Please design the upright for the front corners of a printing machine's cage. We need 80 a year.

It stands on a base rail, and a top rail lies on it 1,315 mm higher. Both rails are 40 mm wide, run fore and aft, and have an 8 mm T-slot along the middle of the face that meets the post. The corner must stay within 40 x 40 mm.

Measured up from the foot, a cross rail clamps to the inner face at 1,220. A bracket is screwed to the same face at 30 and, on the right post, a control box at 955 and 1,155. A clear pane is screwed to the outer face. On the left post, a rail also clamps to the rear face at 665. These places must be adjustable, as they vary.

When the machine presses, the top rail pulls the post upwards with 650 N. Someone may also lean on its middle with 200 N. It stands indoors and is wiped down.

Everything that meets this post wants a place that can shift, so I take slotted 40 x 40 profile in 6063 and saw it to 1,315. The 8 mm slots on all four faces take rails, box, bracket and panes without a drilled hole.

The pull is nothing: even where a connector's bore leaves about 660 mm², 650 N is 1 MPa. Leaning decides more. 200 N at mid-height gives 66 Nm, about 11 MPa, and 1.2 mm of bend if the ends are free to tilt. That is acceptable for a corner that guides nothing.

Each end is held by an anchor connector in a bore 20 across and 15 deep, 20 from the end. The anchor's foot lies along the slot that it grips. Both rails run fore and aft, so the bores must open to the front or the back, not to the sides. The lower bore is on one of these faces and the upper one on the opposite face.

The part in build123d (millimetres):

```python
"""Front post."""

from build123d import *

RIGHT, BACK, UP = Vector(1, 0, 0), Vector(0, 1, 0), Vector(0, 0, 1)
FRONT = -BACK
DOWN = -UP
SIDES = (-1, 1)
CLEAR = {3: 3.4, 4: 4.5, 5: 5.5, 6: 6.6, 8: 9, 10: 11}
BAR, SLOT, LIP, SLOT_DEPTH, CORE = 40, 8.2, 4.3, 12.3, 6.8
HALF = BAR / 2
WIDTH, DEPTH, HEIGHT = 1140, 930, 1670
INNER = WIDTH / 2 - BAR
FLOOR_Z = 170
DECK_Z = 870
UPPER_Z = 1485
BAY, CABINET = 325, 790
UPPER_TOP = UPPER_Z + BAR
REAR_POST_Z = 790
ANCHOR_AT, ANCHOR_D, ANCHOR_DEPTH = 20, 20, 15
PROFILES = {
    "Base side rail": (2, CABINET, []),
    "Base cross rail": (2, 2 * INNER, [(0, FRONT), (1, FRONT)]),
    "Short rail": (1, BAY - BAR, [(0, FRONT), (1, FRONT)]),
    "Cabinet post": (1, DECK_Z - BAR - FLOOR_Z, [(0, FRONT), (1, RIGHT)]),
    "Knee post": (1, DECK_Z - BAR - FLOOR_Z, [(0, FRONT), (1, FRONT)]),
    "Deck cross rail": (1, WIDTH, []),
    "Deck bearer": (1, CABINET - BAY - 2 * BAR, [(0, FRONT), (1, FRONT)]),
    "Rear stub": (1, DEPTH - BAR - CABINET, [(0, FRONT), (1, RIGHT)]),
    "Front post": (1, UPPER_Z - FLOOR_Z, [(0, BACK), (1, FRONT)]),
    "Rear post": (1, UPPER_Z - REAR_POST_Z, [(1, FRONT)]),
    "Upper side rail": (1, DEPTH, []),
    "Cross rail": (1, 2 * INNER, [(0, FRONT), (1, FRONT)]),
    "Top post": (1, HEIGHT - UPPER_TOP, [(0, FRONT)]),
    "Roof rail": (1, DEPTH - 2 * BAR, [(0, FRONT), (1, FRONT)]),
}


def pose(point, way=UP, across=None):
    """The place at a point whose z looks along way, and whose x lies along across."""
    way = Vector(way)
    return Plane(Vector(point), across or (BACK if abs(way.X) > 0.9 else RIGHT), way).location


def drill(points, way, d, depth):
    """Holes in the face that looks along way."""
    with Locations(*(pose(p, way) for p in points)):
        Cylinder(d / 2, depth, align=(Align.CENTER, Align.CENTER, Align.MAX), mode=Mode.SUBTRACT)


def mirrored(half):
    """An outline that is symmetric about u = 0, from its right half."""
    return half + [(-p[0], *p[1:]) for p in reversed(half)]


def cell_middles(cells):
    return [(k - (cells - 1) / 2) * BAR for k in range(cells)]


def profile_section(cells):
    slot = mirrored([(SLOT / 2, 1), (SLOT / 2, -LIP), (10, -LIP), (10, -6.8), (4.5, -SLOT_DEPTH)])
    long = cells * HALF
    faces = [((x, b * HALF), 90 - 90 * b) for x in cell_middles(cells) for b in SIDES] + [((a * long, 0), -90 * a) for a in SIDES]
    with BuildSketch() as section:
        RectangleRounded(cells * BAR, BAR, 3)
        with Locations(*(Location(point, turn) for point, turn in faces)):
            Polygon(*slot[::-1], align=None, mode=Mode.SUBTRACT)
        with Locations(*((x, 0) for x in cell_middles(cells))):
            Circle(CORE / 2, mode=Mode.SUBTRACT)
        with GridLocations(cells * BAR - 9.6, BAR - 9.6, 2, 2):
            Rectangle(5, 5, mode=Mode.SUBTRACT)
        if cells == 2:
            Polygon(*mirrored([(7.5, -17), (7.5, -12), (12.5, -6), (12.5, 6), (7.5, 12), (7.5, 17)]), align=None, mode=Mode.SUBTRACT)
    return section.sketch


def anchor_spots(name):
    """Where each anchor's face meets the profile's end, the way that face looks, and the way into the profile."""
    cells, length, anchors = PROFILES[name]
    return [(Vector(x, 0, end * length) + face * HALF, face, DOWN if end else UP) for end, face in anchors for x in cell_middles(cells)]


name = "Front post"
bolts = ()

cells, length, _ = PROFILES[name]
with BuildPart() as bar:
    extrude(profile_section(cells), length)
    for point, face, inward in anchor_spots(name):
        drill([point + inward * ANCHOR_AT], face, ANCHOR_D, ANCHOR_DEPTH)
    if bolts:
        drill([(0, HALF, z) for z in bolts], BACK, CLEAR[8], BAR)

result = bar.part
```
